A gramophone's folded sound duct needs a bottom, and a back that turns the air upwards at its mouth. Coordinates (x right, y back) start at the case's centre; heights start at the base panel, on which the part lies.

- Case inside: x ±135, y ±185, 98 high.
- Upright walls of 0.6 mm steel are soldered on along these lines:
  - outer: (-134, 66), (-116, 66), (-116, -183), (65, -183), (130, -120), (123, 122), (95.3, 122);
  - inner: (95, 125), (95, -118), (-44, -118), (-44, 66);
  - cheek: (-44.3, 66.3), (70.3, 66.3), (70.3, 184.5).
- Each run over 100 mm has two tabs, 10 mm long, at 37% and 63% of its length; only the cheek's run to the back has none.
- The mouth spans x -135 to 70, behind y 66.
- Clips on the back wall take 2.5 mm screws through the part at (x, height): (-50, 66), (-50, 85), (-100, 89), (-83, 70), (15, 50).
- Black inside; 10,000 a year.

The part is a single-curved sheet, so blanking and one bend make it: 0.6 mm DC01 steel, which solders well, painted black once the duct is together.

Fourteen slots of 10.6 x 1 mm take the tabs and hold the walls in place during soldering. Behind the cheek the sheet runs on to the back wall and curves up with a 35 mm radius, which leads the air upwards without a sharp corner. To the right of the mouth it stops at y 127, just past the ends of the outer and inner walls.

Inside the inner wall no air passes, so a 128 x 174 mm window is cut there. It leaves about 5 mm of sheet beside the seam for solder. The back rises 80 mm; two ears, 11 mm wide, go up to 93 mm to stand behind the two highest clip screws. The five screw holes are 3 mm.

The part in FreeCAD (millimetres):

```python
"""Horn floor. z starts at the underside of the case's feet, 10 mm below the brief's heights."""

from math import atan2, degrees, dist, sqrt
import FreeCAD as App
import Part
from FreeCAD import Vector


def bearing(a, b):
    return degrees(atan2(b[1] - a[1], b[0] - a[0]))


DEPTH = 390
WALL = 10
PANEL = 4
FOOT = 6
IN_Y = DEPTH / 2 - WALL
FLOOR = FOOT + PANEL
MOUTH_X = 70
HORN_T = 0.6
HORN_KNEE = -44
MOUTH_R = 35
OUTER_WALL = [(-134, 66), (-116, 66), (-116, -183), (65, -183), (130, -120), (123, 122), (95.3, 122)]
INNER_WALL = [(95, 125), (95, -118), (HORN_KNEE, -118), (HORN_KNEE, 66)]
CHEEK = [(HORN_KNEE - HORN_T / 2, 66 + HORN_T / 2), (MOUTH_X + HORN_T / 2, 66 + HORN_T / 2), (MOUTH_X + HORN_T / 2, IN_Y - 0.5)]
TAB_SLOT = (10.6, 1)
# Places on the back wall, as (x, z)
ARM_CLIP, ARM_CLIP_HOLES = (-50, 76), [(0, 0), (0, 19)]
CLIP_PLATE, CLIP_PLATE_HOLES = (-90, 83), [(-10, 16), (7, -3)]
CRANK_CLIP = (15, 60)


def on(place, holes):
    return [(place[0] + x, place[1] + z) for x, z in holes]


CLIP_SCREWS = on(ARM_CLIP, ARM_CLIP_HOLES) + on(CLIP_PLATE, CLIP_PLATE_HOLES) + [CRANK_CLIP]


def tabs(points):
    """Two on each long run of a wall; they stand in slots of the floor and the roof while the seams are soldered."""
    runs = [(a, b) for a, b in zip(points, points[1:]) if dist(a, b) > 100]
    return [
        App.Placement(
            Vector(a[0] + (b[0] - a[0]) * u, a[1] + (b[1] - a[1]) * u, 0),
            App.Rotation(Vector(0, 0, 1), bearing(a, b)),
        )
        for a, b in runs
        for u in (0.37, 0.63)
    ]


def rounded_block(x, y, length, width, height, radius):
    block = Part.makeBox(length, width, height, Vector(x - length / 2, y - width / 2, FLOOR))
    upright = [e for e in block.Edges if abs(e.tangentAt(e.FirstParameter).z) > 0.9]
    return block.makeFillet(radius, upright)


t = HORN_T
EAR_Z, TOP = 90, 103

# Floor sheet with its opening and the tab slots
floor = Part.makeBox(267.5, 311.5, t, Vector(-134.5, -184.5, FLOOR))
opening = rounded_block(25, -26, 128, 174, t, 15)
slot = rounded_block(0, 0, *TAB_SLOT, t, 0.3)
slots = []
for place in tabs(OUTER_WALL) + tabs(INNER_WALL) + tabs(CHEEK[:2]):
    s = slot.copy()
    s.Placement = place
    slots.append(s)
floor = floor.cut([opening] + slots)


# The sheet bends up into the back wall
def at(y, z):
    return Vector(-134.5, y, z)


bend_y = IN_Y - t - MOUTH_R
bend_z = FLOOR + t + MOUTH_R
outer_mid = (MOUTH_R + t) * sqrt(0.5)
inner_mid = MOUTH_R * sqrt(0.5)
profile = Part.Wire([
    Part.makePolygon([at(bend_y, FLOOR + t), at(120, FLOOR + t), at(120, FLOOR), at(bend_y, FLOOR)]),
    Part.Arc(at(bend_y, FLOOR), at(bend_y + outer_mid, bend_z - outer_mid), at(IN_Y, bend_z)).toShape(),
    Part.makePolygon([at(IN_Y, bend_z), at(IN_Y, EAR_Z), at(IN_Y - t, EAR_Z), at(IN_Y - t, bend_z)]),
    Part.Arc(at(IN_Y - t, bend_z), at(bend_y + inner_mid, bend_z - inner_mid), at(bend_y, FLOOR + t)).toShape(),
])
bend = Part.Face(profile).extrude(Vector(MOUTH_X + 134.5, 0, 0))

# two ears are left standing behind the clips
ears = [
    Part.makeBox(11, t, TOP - EAR_Z, Vector(x - 11 / 2, IN_Y - t, EAR_Z))
    for x, z in CLIP_SCREWS[1:3]
]

screw_holes = [
    Part.makeCylinder(3 / 2, 6, Vector(x, IN_Y - 3, z), Vector(0, 1, 0))
    for x, z in CLIP_SCREWS
]

result = floor.multiFuse([bend] + ears).removeSplitter().cut(screw_holes)
Part.show(result)
```
